The swinging arm of a sheet shear needs a firm stop at each end of its travel. A 15 mm hardened pin projects from the arm towards the bed's flat steel web, and this part, fixed permanently to the web, has to catch it.

From the pivot axis, the pin's centre runs at 75 mm radius, from 4 degrees below horizontal on the right to 39 degrees below. Its tip stays 2.5 mm off the web. The arm's face passes 13.5 mm off the web, and the pin's 20 mm threaded shank, which stands 1 mm out of that face, 12.5 mm off. A 60 mm round flange surrounds the pivot, the web ends 85 mm below the axis, and a 19 mm post stands 122 mm right of and 42.5 mm below it.

A user's full weight on the handle puts 8.8 kN on the pin at the lower end. We need 1,000 yearly.

Both stops can be the two ends of one curved slot, so a single piece fixes the whole 35-degree swing. The slot follows the 75 mm radius and is 16 mm wide, 1 mm more than the pin, which therefore touches only at the ends. The arc is shortened by that play, so contact comes at exactly 4 and 39 degrees.

S235 flat, 11.1 mm thick, welds to the web and leaves 2.4 mm to the passing arm and 1.4 mm to the pin's shank. The pin overlaps it by 8.6 mm, so 8.8 kN gives a bearing pressure of 8,800 / (15 × 8.6) = 68 MPa.

The blank is 54 × 86 mm. It leaves about 15 mm of metal below the loaded end of the slot and starts 12 mm clear of the pivot flange, which gives room for weld. It is sawn from bar, and the slot is milled, because its ends set the travel.

The part in build123d (millimetres):

```python
"""Stop plate. About the pivot, the face towards the arm on z = 0."""

from math import degrees
from build123d import *

RAISED, LOWERED = -8, 27  # degrees the arm turns down from where its pin stands at STOP_ANGLE
STOP_R = 75
STOP_ANGLE = -12
DOG_D = 15
PLATE_AT, PLATE_W, PLATE_H, PLATE_T, TRACK_W = Vector(42, -70), 53.975, 86, 11.112, 16


def stop_track():
    """The angles about the pivot at which the slot's two ends are centred."""
    play = degrees((TRACK_W - DOG_D) / 2 / STOP_R)
    return STOP_ANGLE - LOWERED + play, STOP_ANGLE - RAISED - play


def stop_slot(width):
    low, high = stop_track()
    with BuildSketch() as slot:
        SlotArc(Edge.make_circle(STOP_R, start_angle=low, end_angle=high), width)
    return slot.sketch


with BuildPart() as plate:
    with Locations(PLATE_AT):
        Box(PLATE_W, PLATE_H, PLATE_T, align=Align.MIN)
    extrude(stop_slot(TRACK_W), PLATE_T, dir=(0, 0, 1), mode=Mode.SUBTRACT)

result = plate.part
```
